- Two of these run across a machine's hood behind its front wall, 675 mm apart in height. They stiffen the wall's sheet and hold a monitor.
- Datum: the machine's centre line and the sheet's rear face.
- Each ends at two posts with inner faces at x = ±758.5 mm, and is welded to them and to the sheet.
- The monitor is let into the wall. It hangs on a flat strap that runs from one rail to the other, with its front face 40 mm behind the sheet, held at each rail by M4 screws at x = ±50 mm from behind.
- The monitor weighs 3 kg. Its centre is 242 mm above the lower rail, and someone may push on it with 100 N.
- Indoor use, 300 a year.

A strap lying 40 mm behind the sheet sets the depth, so a 40 x 40 x 2 mm S235 tube fills the space exactly and needs no packing. It is sawn to 1,517 mm, the distance between the posts.

The lower rail takes the larger share of a push: 100 x 433 / 675 = 64 N. Even with freely turning ends that is 64 x 1,517 / 4 = 24 N m, about 7 MPa, and the rail gives 0.3 mm. The rails are therefore firm, and the wall's sheet is held in line across its whole width.

The screen is not firm yet, because the strap is only 130 x 2 mm steel, with I = 87 mm4. The monitor stiffens the 100 mm between its own screws, which leaves 192 mm of bare strap below and 383 mm above. With freely turning ends the push moves the screen by (64² x 192³ + 36² x 383³) / (3 x 100 x 210,000 x 87) = 19 mm, and even with clamped ends by over 4 mm. Before the strap is made, its two long edges must be folded back to 15 mm deep: I rises to about 3,300 mm4, and the 19 mm falls to 0.5 mm. The rails stay as they are.

The 2 mm wall would give an M4 screw fewer than three turns. The rear face therefore has two 6.1 mm holes, 100 mm apart, with a small countersink for blind rivet nuts. Their heads lie flush, so the strap sits flat on the tube.

CAD program (OpenSCAD, mm):

```openscad
// Wall rail, drawn about its own middle: the sheet's rear face lies at y = -20, and the strap's front face at y = 20.

$fn = 96;

SKIN = 1.5;
LEAD_IN = 0.5;
RIVET_NUT_HOLE = 6.1;  // countersunk M4, wherever a wall is too thin to tap
HALF = 800;
INNER = HALF - SKIN;
SMALL = 40;
LIGHT_WALL = 2;
VESA = 100;
HOOD_RAIL_LONG = 2 * (INNER - SMALL);

eps = 0.01;

screws = [-VESA / 2, VESA / 2];

// Drilled from the origin along -y.
module rivet_hole(wall) {
    d = RIVET_NUT_HOLE;
    rotate([90, 0, 0]) {
        translate([0, 0, -eps])
            cylinder(d = d, h = wall + 2 * eps);
        translate([0, 0, -eps])
            cylinder(r1 = d / 2 + LEAD_IN + eps, r2 = d / 2, h = LEAD_IN + eps);
    }
}

module oblong(x, y, r) {
    offset(r = r)
        square([x - 2 * r, y - 2 * r], center = true);
}

// Welded steel box section, along x.
module tube(a, b, wall, long) {
    rotate([90, 0, 90])
        linear_extrude(height = long, center = true)
            difference() {
                oblong(a, b, 1.5 * wall);
                oblong(a - 2 * wall, b - 2 * wall, 0.5 * wall);
            }
}

module top_rail() {
    tube(SMALL, SMALL, LIGHT_WALL, HOOD_RAIL_LONG);
}

difference() {
    top_rail();
    for (x = screws)
        translate([x, SMALL / 2, 0])
            rivet_hole(LIGHT_WALL);
}
```
